The ankle servo of a small biped sits in the foot and rolls it against this upright plate, which takes up to 0.18 N m about the ankle axis when the servo stalls. From that axis, the servo horn lies on the plate's front face with a 7 mm hub reaching 3.5 mm back and a single arm pointing up, 2 mm thick, with pilot holes for a 1.4 mm tapping screw every 2 mm from 4.4 to 16.4 mm; the servo's gear tower ends 3.9 mm behind that front face. At 28 mm up the part meets the underside of a 3 mm plate, 20 mm wide, that has a notch 4.65 mm deep and 3.3 mm wide in each side and a central 3.2 mm hole for an M3 x 10 screw from above. The foot's top lies 17 mm below the axis and rolls 40° each way; pupils should see through the part, moulds are ruled out, and 6,000 a year are required.

The torque acts in the plate's own plane, where thin sheet is strong, so 3 mm clear acrylic cut by laser is enough.

The lower end is a 10 mm radius about the ankle axis. It stays 7 mm above the foot while the foot rolls.

The hub hole is drilled to 7.0 mm for a push fit; the hub ends 0.5 mm behind the plate and 0.4 mm short of the gear tower. One drilled 1.5 mm hole, 12.4 mm up, takes the tapping screw that keys the arm.

At the top, two 4.5 mm tabs fill the notches and a T-slot holds an M3 nut 2.4 mm below the shoulder. The screw reaches 7 mm down its 7.6 mm channel.

The nut's pocket, 5.8 mm wide, is the weakest section: 180 N mm x 10 / (3 x (20³ - 5.8³) / 12) = 0.9 MPa.

The part in build123d (millimetres):

```python
"""Front leg plate."""

from build123d import *

T = 3.0
SLOT_PLAY = 0.3
TAB_LEAD = 0.4
M3_HOLE = 3.2
TAPPING_HOLE = 1.5
NUT_AF, NUT_H = 5.5, 2.4  # ISO 4032 M3
TEE_SEAT, TEE_DEPTH = 2.4, 7.6  # from a plate's shoulder to its nut, and to the end of the screw's channel
HUB_D = 7.0
HUB_HOLE = HUB_D  # drilled, a push fit with no play: the leg doesn't rock on the hub
HORN_HOLES = [4.4 + 2 * k for k in range(7)]
ANKLE_SCREW = HORN_HOLES[4]
LEG_RISE = 28.0
LEG_W = 20.0
LEG_TAB = 4.5
FROM_EDGE = (Align.CENTER, Align.MIN)


def tee_slot():
    """Channel for an M3 screw and pocket for its nut, running in along +y from a shoulder at y = 0."""
    with BuildSketch() as slot:
        Rectangle(M3_HOLE, TEE_DEPTH, align=FROM_EDGE)
        with Locations((0, TEE_SEAT)):
            Rectangle(NUT_AF + SLOT_PLAY, NUT_H + SLOT_PLAY, align=FROM_EDGE)
    return slot.sketch


def tab(width):
    """A tab with lead-in chamfers, standing out along +y from a shoulder at y = 0."""
    with BuildSketch() as lug:
        Rectangle(width, T, align=FROM_EDGE)
        chamfer(lug.vertices().group_by(Axis.Y)[-1], TAB_LEAD)
    return lug.sketch


def tongue(length):
    """A leg-wide blank, round about the origin, with a T-slot and two tabs at its shoulder, y = length."""
    with BuildSketch() as blank:
        Circle(LEG_W / 2)
        Rectangle(LEG_W, length, align=FROM_EDGE)
        with Locations((0, length)):
            with GridLocations(LEG_W - LEG_TAB, 0, 2, 1):
                add(tab(LEG_TAB))
            add(tee_slot(), rotation=180, mode=Mode.SUBTRACT)
    return blank.sketch


with BuildPart() as plate:
    extrude(tongue(LEG_RISE), amount=T)
    Hole(HUB_HOLE / 2)
    with Locations((0, ANKLE_SCREW)):
        Hole(TAPPING_HOLE / 2)

result = plate.part
```
